- Keeps chips out between a plastic cover and the flat side of a robot's forearm (IP40, dry room).
- The closed gap is 0.7 mm. It is set by five round feet on the cover, 6 mm across, which stand on the metal.
- Datum: x along the forearm from the elbow axis, z up from the forearm's roll axis, which lies 10 mm above the elbow axis.
- Feet: (93, ±33), (212, ±34), (321.5, 0).
- Rim of both neighbours: 37.5 mm radius round (290, 0), 10 mm corners round (95, ±31), and flanks bowed at 700 mm radius to z = ±42 near x = 135. The cover's wall is 2 mm thick.
- It must not show outside the rim, and must go on in one piece after the cover has been off.
- Two covers on each arm: 1,000 a year.

The gap is fixed by the cover's feet, so the seal only has to be soft and a little thicker. Foam of 1 mm closes to 0.7 mm, a squeeze of 30 %, and pushes lightly on a 2 mm plastic wall.

The outline follows the rim 0.1 mm inside it, so no foam shows. The band is 3.9 mm wide, nearly twice the cover's wall, which allows for some error when it is laid on.

At each foot the band grows an eye of 10.4 mm with a 6.4 mm hole. The foot passes through with 0.2 mm all round and reaches the metal, and the five eyes also locate the limp ring during fitting. A flat shape of one thickness is cut from sheet in one stroke of a steel-rule die, which is a cheap tool for 1,000 pieces a year.

The part in CadQuery (millimetres):

```python
"""Forearm gasket, lying flat: y here is the brief's z, and the thickness runs along z."""

import math
import cadquery as cq

FOREARM_LENGTH = 290
J5 = (FOREARM_LENGTH, 0)
WELL_BOSS_D = 10.4
GASKET_FREE = 1
GASKET_BAND = 4
COVER_FOOT_D = 6


def both_sides(*places):
    """The places with their mirror images."""
    return [(u, side * v) for u, v in places for side in (1, -1)]


FOREARM_SIDE = [(95, -31, 10), (135, 658, 700), (*J5, 37.5), (135, -658, 700), (95, 31, 10)]
FOREARM_COVER_SCREWS = [*both_sides((93, 33), (212, 34)), (FOREARM_LENGTH + 31.5, 0)]


def outline(circles, inset=0.0):
    """The taut line round circles (u, v, radius), anticlockwise, drawn in by inset."""
    ring = [(u, v, r - inset) for u, v, r in circles]
    normals = [
        math.atan2(vb - va, ub - ua) - math.acos((ra - rb) / math.hypot(ub - ua, vb - va))
        for (ua, va, ra), (ub, vb, rb) in zip(ring, ring[1:] + ring[:1])
    ]
    arcs = []
    for k, (u, v, r) in enumerate(ring):
        turn = (normals[k] - normals[k - 1]) % math.tau
        angles = (normals[k - 1], normals[k - 1] + turn / 2, normals[k])
        arcs.append([(u + r * math.cos(t), v + r * math.sin(t)) for t in angles])
    path = cq.Workplane("XY").moveTo(*arcs[0][0])
    for k, (start, middle, end) in enumerate(arcs):
        if k:
            path = path.lineTo(*start)
        path = path.threePointArc(middle, end)
    return path.close()


screws = FOREARM_COVER_SCREWS

bosses = cq.Workplane("XY").pushPoints(screws).circle(WELL_BOSS_D / 2).extrude(GASKET_FREE)
window = outline(FOREARM_SIDE, GASKET_BAND).extrude(GASKET_FREE).cut(bosses)
opening = max(window.solids().vals(), key=lambda s: s.Volume())

result = (
    outline(FOREARM_SIDE, 0.1)
    .extrude(GASKET_FREE)
    .cut(cq.Workplane(obj=opening))
    .faces(">Z")
    .workplane(origin=(0, 0, GASKET_FREE))
    .pushPoints(screws)
    .hole(COVER_FOOT_D + 2 * 0.2)
)
```
